An inductive switch must report when a robot's vertical arm runs past the bottom of its stroke. The arm's flat side has two M3 threads, 9 mm apart from front to back; take the point midway between them as datum. At the bottom of the stroke the switch's axis lies 13.5 mm below that point and 3 mm inward from the arm's side, and its face looks forward from 29.5 mm behind. The switch has a nominal range of 5 mm, and the arm meets its buffer after another 6 mm. Design the target that rides on the arm and trips the switch in between, with some adjustment. A guide rail runs 30 mm inward of the arm's side. Between them a toothed belt runs along the arm's back, 3 to 18 mm inward of the side, and reaches 23.5 mm behind the datum. Annual need: 200.

The switch senses steel and sits behind the arm, so the target is an angle: a leg on the arm's side and a flange turned inward behind it. Laser-cut DC01 of 1.9 mm with one bend does this, and zinc keeps it from rusting.

The flange's face stands 27 mm behind the datum, which leaves 2.5 mm to the switch, half its range. The flange is 15 mm wide over the bend and covers the switch's axis, yet ends well short of the rail. It passes behind the belt: at 1.9 mm thick its front stands 25.1 mm behind the datum, 1.6 mm clear of the belt.

The angle is 24 mm high, so its lower edge is 12 mm below the datum. At the bottom of the stroke that edge is 1.5 mm above the switch's axis, and at the buffer it is 4.5 mm past it. The switch therefore trips in between.

Two upright slots, 9 x 3.4 mm, take the M3 screws and allow 2.8 mm either way for setting the trip point.

The model, in CadQuery:

```python
"""Limit flag. The origin lies on the arm's side, 5 mm behind the brief's datum; x points outward, y to the rear and z up."""

import cadquery as cq


def row(count, pitch, middle=0):
    return [middle + (k - (count - 1) / 2) * pitch for k in range(count)]


CLEARANCE = {3: 3.4, 4: 4.5, 5: 5.5, 6: 6.6, 8: 9, 10: 11}  # ISO 273 medium
BRACKET_T = 1.9
BRACKET_BEND = 2 * BRACKET_T
FLAG_REACH = 22
LIMIT_FLAG = (14, 24)
SWITCH_SIDE = 17
LIMIT_FLAG_SLOTS = [(y, 0) for y in row(2, 9, -5)]


def flag_angle(front, height):
    """A leg on the arm's side, and a flange that faces its switch."""
    rear = FLAG_REACH - BRACKET_BEND
    tip = BRACKET_T - (SWITCH_SIDE - 2)
    return (
        cq.Workplane("XY")
        .moveTo(0, -front)
        .lineTo(BRACKET_T, -front)
        .lineTo(BRACKET_T, rear)
        .tangentArcPoint((-BRACKET_T, FLAG_REACH), relative=False)
        .lineTo(tip, FLAG_REACH)
        .lineTo(tip, FLAG_REACH - BRACKET_T)
        .lineTo(-BRACKET_T, FLAG_REACH - BRACKET_T)
        .tangentArcPoint((0, rear), relative=False)
        .close()
        .extrude(height / 2, both=True)
        .faces("<Y").edges("|X").fillet(2)
        .faces("<X").edges("|Y").fillet(2)
    )


slots = (
    cq.Workplane("YZ")
    .pushPoints(LIMIT_FLAG_SLOTS)
    .slot2D(9, CLEARANCE[3], 90)
    .extrude(BRACKET_T)
)
flag = flag_angle(*LIMIT_FLAG).cut(slots)  # to set the trip point

result = flag
```
